The first gear of a 131:1 reduction sits on the end of a small motor's shaft and runs at about 3,940 rpm in either direction. Its seat is a hardened, straight-knurled 3.06 mm end, from 3.2 to 5.55 mm beyond the motor's face. It must drive a 30-tooth wheel of module 0.5, 20° and no shift, at 10.7 mm centres, 2.5 times slower; that wheel lies from 4.45 to 5.85 mm. From 6.3 mm on, another wheel sweeps to within 2.7 mm of the axis, and the rotor can float 0.15 mm each way. The shaft leaves the motor's nose through a 9 mm hole that ends 4 mm beyond the face. Peak torque is 0.043 N m, and the line fits 100,000 a year by pressing.

A ratio of 2.5 gives 12 teeth. The 10.7 mm centres are 0.2 mm over standard, so the teeth are shifted out by 0.4 module, which also thickens them at the root.

I turn and ream it from tempered 42CrMo4 bar and hob the teeth. It stays unhardened on purpose: the shaft's hard knurl has to cut into the 3 mm bore to carry the torque. The tooth load is light, 43 / 3 = 14 N.

The root is 5.15 mm across, which leaves 1.1 mm of tough steel round the bore for the pressing. At 7.35 mm over the tips, its rear 0.8 mm turns clear inside the 9 mm hole.

It is 2.5 mm long, from 3.2 to 5.7 mm. That covers 1.25 mm of the wheel's 1.4 mm face and stays 0.6 mm short of the wheel sweeping past, more than the rotor's float. Chamfers of 0.2 mm at the bore start it on the knurl.

The part in build123d (millimetres):

```python
"""Motor pinion. z = 0 is its rear end, 3.2 mm beyond the motor's face, and +z points away from the motor."""

import math
from build123d import *

MESHES = [(0.5, 12, 30, 1.4, 10.7), (0.5, 12, 30, 1.4, 10.7), (0.5, 12, 28, 1.4, 10.2),
          (0.5, 12, 27, 3.1, 9.95), (0.6, 11, 22, 4.6, 10.15), (0.7, 11, 22, 6.5, 11.8)]
MODULE, PINION_TEETH, WHEEL_TEETH, FACE, CENTRES = zip(*MESHES)
PRESSURE_ANGLE, SHIFT, BACKLASH = 20, 0.4, 0.1  # the pinions are shifted out
ADDENDUM, DEDENDUM, ROOT_ROUND = 0.95, 1.25, 0.35  # in modules
GEAR_CHAMFER = 0.2
PINION_L = 2.5
PINION_BORE = 3


def tan(degrees):
    return math.tan(math.radians(degrees))


def polar(radius, degrees):
    return radius * math.cos(math.radians(degrees)), radius * math.sin(math.radians(degrees))


def section(corners, plane=Plane.XZ):
    """A closed outline through (r, z) or (r, z, radius) corners, to revolve or extrude."""
    with BuildSketch() as outline:
        with BuildLine():
            Polyline(*[corner[:2] for corner in corners], close=True)
        make_face()
        for r, z, *radius in corners:
            if radius:
                fillet(outline.vertices().sort_by_distance((r, z, 0))[0], radius[0])
    return plane * outline.sketch


def tip_radius(module, teeth, shift):
    return module * (teeth / 2 + ADDENDUM + shift)


def gear_outline(module, teeth, shift):
    """Involute teeth with round roots; one tooth points along +x."""
    pitch_r = module * teeth / 2
    base_r = pitch_r * math.cos(math.radians(PRESSURE_ANGLE))
    tip_r, root_r = tip_radius(module, teeth, shift), pitch_r - module * (DEDENDUM - shift)
    foot_r = root_r + ROOT_ROUND * module
    thickness = module * (math.pi / 2 + 2 * shift * tan(PRESSURE_ANGLE)) - BACKLASH / 2

    def involute(r):
        angle = math.acos(min(base_r / r, 1))
        return math.tan(angle) - angle

    def flank(r, middle, side):
        return polar(r, middle + side * math.degrees(thickness / (2 * pitch_r) + involute(pitch_r) - involute(r)))

    start_r = max(base_r, foot_r)
    radii = [start_r + (tip_r - start_r) * (k / 4) ** 1.5 for k in range(5)]
    with BuildSketch() as outline:
        with BuildLine():
            for tooth in range(teeth):
                middle, following = 360 * tooth / teeth, 360 * (tooth + 1) / teeth
                for side in (-1, 1):
                    Spline(*[flank(r, middle, side) for r in radii])
                    if start_r > foot_r:
                        Line(flank(foot_r, middle, side), flank(start_r, middle, side))
                ThreePointArc(flank(tip_r, middle, -1), polar(tip_r, middle), flank(tip_r, middle, 1))
                ThreePointArc(flank(foot_r, middle, 1), polar(root_r, (middle + following) / 2), flank(foot_r, following, -1))
        make_face()
    return outline.sketch


def pinion_outline(mesh):
    return gear_outline(MODULE[mesh], PINION_TEETH[mesh], SHIFT)


def gear_bore(diameter, length):
    """The section of a bore with a lead-in at each end."""
    r = diameter / 2
    return section([(0, 0), (r + GEAR_CHAMFER, 0), (r, GEAR_CHAMFER), (r, length - GEAR_CHAMFER), (r + GEAR_CHAMFER, length), (0, length)])


with BuildPart() as pinion:
    extrude(pinion_outline(0), amount=PINION_L, dir=(0, 0, 1))
    revolve(gear_bore(PINION_BORE, PINION_L), Axis.Z, mode=Mode.SUBTRACT)

result = pinion.part
```
